Flight control sits on its own deck behind the camera bay of our fixed-wing drone. Please design that deck; we build 400 aircraft a year. Datum: x aft of the nose, y from the centreline.

The deck is glued into grooves 3.1 high in the foam fuselage walls, whose floors lie at y = ±73 at x = 493, ±67 at x = 545 and ±59.5 at x = 590. The flight controller, 82 x 50 and 38 g, is centred at x = 542 on four damping pads 12 square, at 32 ahead and behind and 17 to each side. Two regulators, each 43 x 22 and 21 g, are taped down at x = 522, y = ±41.

The controller holds the gyros, so its seat must not shift or flap in flight. Loads are only the boxes' own weight at 3 g. The space is dry.

The boxes weigh 80 g together, or 2.4 N at 3 g, so the deck needs a flat, steady seat more than strength. Laser-cut birch plywood, 3 thick, fits the groove with 0.1 of play, and is glued along both sides to the fuselage walls. The glue takes up that play; dry, the deck could rattle under the gyros.

The plan tapers from 146 to 119 over a length of 97, following the groove floors. There are no screw holes, since everything sits on pads or tape.

I cut openings only between the seats. A slot of 76 x 20 runs under the middle of the flight controller. Its edge lies 10 from the centreline and the damping pads begin at 11, so all four pads rest fully on wood. Behind each regulator, which ends at x = 543.5, a slot of 36 x 24 starts at x = 547. That leaves 7 mm of wood at the rear edge.

The part in CadQuery (millimetres):

```python
"""Controller deck."""

import cadquery as cq

PLY = 3
CONTROLLER_DECK = (84, [(493, 73), (545, 67), (590, 59.5)])
CONTROLLER_X = 542
REGULATOR_AT = (522, 41)


def both_sides(edge):
    """A closed outline from the points of its right half."""
    return [*((x, -y) for x, y in edge), *reversed(edge)]


def slots(places, long, wide):
    return cq.Workplane("XY").pushPoints(places).slot2D(long, wide).extrude(PLY)


def deck_plate(deck):
    return (
        cq.Workplane("XY")
        .polyline(both_sides(deck[1]))
        .close()
        .extrude(PLY)
        .edges("|Z")
        .fillet(3)
    )


result = (
    deck_plate(CONTROLLER_DECK)
    .cut(slots([(CONTROLLER_X, 0)], 76, 20))
    .cut(slots([(CONTROLLER_X + 23, side * REGULATOR_AT[1]) for side in (1, -1)], 36, 24))
)
```
